This part closes the top of a small solenoid valve, over the coil and its soldered leads. Datum: centre of the valve body's rim, Z up, Y to the back.

The rim is 28 x 35 mm. A tongue 0.7 wide and 0.8 high runs along the middle of each side, for 21 mm on the long sides and 14 mm on the short ones, with its inner faces at X ±12.5 and Y ±16. At the back it leaves a gap for the grommet. The coil frame, 20.8 mm in X and 9 mm in Y, is centred at Y -5.5 and reaches Z 19.9. The upright coil in it is 17.2 mm across. Four screw heads, 4.2 mm across, stand at X ±9.7, Y 1.7 and 9.3, and reach Z 1.6. Two M3 screws at (-11, -14.5) and (11, 14.5) clamp the whole valve to its base, with their heads seated at Z 19. Two 2.2 x 22 screws on the other diagonal need 8 mm of grip in the body.

A rubber grommet stands on the rim at the middle of the back wall. Its neck is 7 wide and 4 high, with 1.6 mm between its flanges, and must be pressed down by 0.2 mm.

The next valve is 29 mm away. The clamp resists 234 N. Range -10 to 50 °C; 20,000 a year.

Clamp load, heat from the coil and 20,000 pieces a year suit glass-filled PBT, injection moulded. The outside follows the 28 x 35 mm rim and is 21.5 mm high. Walls are 1.5 mm and the roof 1.2 mm, which leaves 0.4 mm over the coil frame.

Posts in the four corners carry the screws. Their head recesses are cut in from the corners, so they are open at the side and top and need no slide. Those for the M3 heads are 2.5 mm deep. The other two are 7.5 mm deep, so that a 22 mm screw passes 14 mm of cover and keeps 8 mm for the body.

A rebate in the middle of each side of the rim takes the tongue with 0.1 mm play. The grommet's notch is open at the rim, so the mould's core can form it. It is 3.8 mm high, which gives the 0.2 mm squeeze, and its sides taper 3 degrees to slide over the neck. The walls and posts have 0.5 degrees of draft.

The part in CadQuery (millimetres):

```python
"""Cover."""

import cadquery as cq
from math import radians, tan

SCREW_X, SCREW_Y = 11, 14.5
MOUNT_SCREWS = [(-SCREW_X, -SCREW_Y), (SCREW_X, SCREW_Y)]
COVER_SCREWS = [(SCREW_X, -SCREW_Y), (-SCREW_X, SCREW_Y)]
M3_CLEAR = 3.4
ST_CLEAR = 2.5
VALVE_W = 28
VALVE_L = 35
COVER_H = 21.5
WALL, ROOF, DRAFT, EDGE_R, ROUND = 1.5, 1.2, 0.5, 0.7, 0.4
NOTCH_W, NOTCH_L, NOTCH_R = 6.5, 6, 3
MOUNT_NOTCH, COVER_NOTCH = 2.5, 7.5  # depths of the screw recesses
TONGUE_W, TONGUE_H = 0.7, 0.8  # on the body's rim, in a rebate of the cover
GROMMET_W = 7
GROMMET_H = 4
GROMMET_TAPER, GROMMET_SQUEEZE = 3, 0.2  # the cover's notch slides onto the neck and presses it on the body's rim
SLOPE = tan(radians(DRAFT))


def turned(*points):
    """The solid of an outline of (radius, z) points about the z axis."""
    return cq.Workplane("XZ").polyline(points).close().revolve(360, (0, 0, 0), (0, 1, 0))


def post(d, root, tip):
    """A drafted boss or core pin, d across at its tip."""
    return turned((0, root), (d / 2 + abs(tip - root) * SLOPE, root), (d / 2, tip), (0, tip))


def drafted(sketch, root, tip, rounded=False):
    """A sketch drawn at the level root and extruded, narrowing, to the level tip."""
    base = cq.Plane(origin=(0, 0, root), xDir=(1, 0, 0), normal=(0, 0, tip - root))
    solid = cq.Workplane(base).placeSketch(sketch).extrude(abs(tip - root), taper=DRAFT)
    if rounded:
        solid = solid.faces(">Z" if tip > root else "<Z").edges().fillet(ROUND)
    return solid


def room(wall, corner_w=NOTCH_L, corner_l=NOTCH_L, corner_r=NOTCH_R):
    """The plan of the housing's inside, between its four screw bosses."""
    return (
        cq.Sketch()
        .rect(VALVE_W - 2 * wall, VALVE_L - 2 * wall)
        .rarray(VALVE_W, VALVE_L, 2, 2)
        .rect(2 * corner_w, 2 * corner_l, mode="s")
        .reset()
        .vertices("not (<X or >X or <Y or >Y)")
        .fillet(corner_r)
        .reset()
        .vertices("<X or >X or <Y or >Y")
        .fillet(EDGE_R)
        .reset()
    )


def tongue(play=0):
    """Four strips along the inner edge of the seam; with play, the rebate that takes them."""
    strips = cq.Workplane("XY")
    for angle, across, along in ((0, VALVE_W, VALVE_L), (90, VALVE_L, VALVE_W)):
        strips = (
            strips.polarArray(across / 2 - WALL + TONGUE_W / 2, angle, 360, 2)
            .rect(TONGUE_W + 2 * play, along - 2 * (NOTCH_L + 1 - play))
            .extrude(TONGUE_H + play)
        )
    return strips


def grommet_notch():
    """Over the seam at the back: open downward in the cover, and a gap in the body's tongue."""
    flare = 2 * GROMMET_H * tan(radians(GROMMET_TAPER))
    return (
        cq.Workplane("XY", origin=(0, (VALVE_L - WALL) / 2, 0))
        .rect(GROMMET_W + flare, WALL + 2 * flare)
        .extrude(GROMMET_H - GROMMET_SQUEEZE, taper=GROMMET_TAPER)
        .faces(">Z")
        .edges("|Y")
        .fillet(ROUND)
    )


outline = cq.Sketch().rect(VALVE_W, VALVE_L).vertices().fillet(EDGE_R).reset()
notch = cq.Sketch().rect(2 * NOTCH_W, 2 * NOTCH_L).vertices().fillet(NOTCH_R).reset()

cover = drafted(outline, 0, COVER_H, rounded=True)
for side in (-1, 1):
    cover = cover.cut(
        drafted(notch, COVER_H, COVER_H - MOUNT_NOTCH).translate((side * VALVE_W / 2, side * VALVE_L / 2, 0))
    )
    cover = cover.cut(
        drafted(notch, COVER_H, COVER_H - COVER_NOTCH).translate((side * VALVE_W / 2, -side * VALVE_L / 2, 0))
    )
cover = cover.cut(drafted(room(WALL), 0, COVER_H - COVER_NOTCH - WALL))
cover = cover.cut(
    drafted(room(WALL, NOTCH_W + 1.1, NOTCH_L + 1.1, NOTCH_R + 1.1), 0, COVER_H - ROOF, rounded=True)
)
cover = cover.cut(tongue(play=0.1))
for x, y in MOUNT_SCREWS:
    cover = cover.cut(post(M3_CLEAR, 0, COVER_H - MOUNT_NOTCH).translate((x, y, 0)))
for x, y in COVER_SCREWS:
    cover = cover.cut(post(ST_CLEAR, 0, COVER_H - COVER_NOTCH).translate((x, y, 0)))
cover = cover.cut(grommet_notch())

result = cover
```
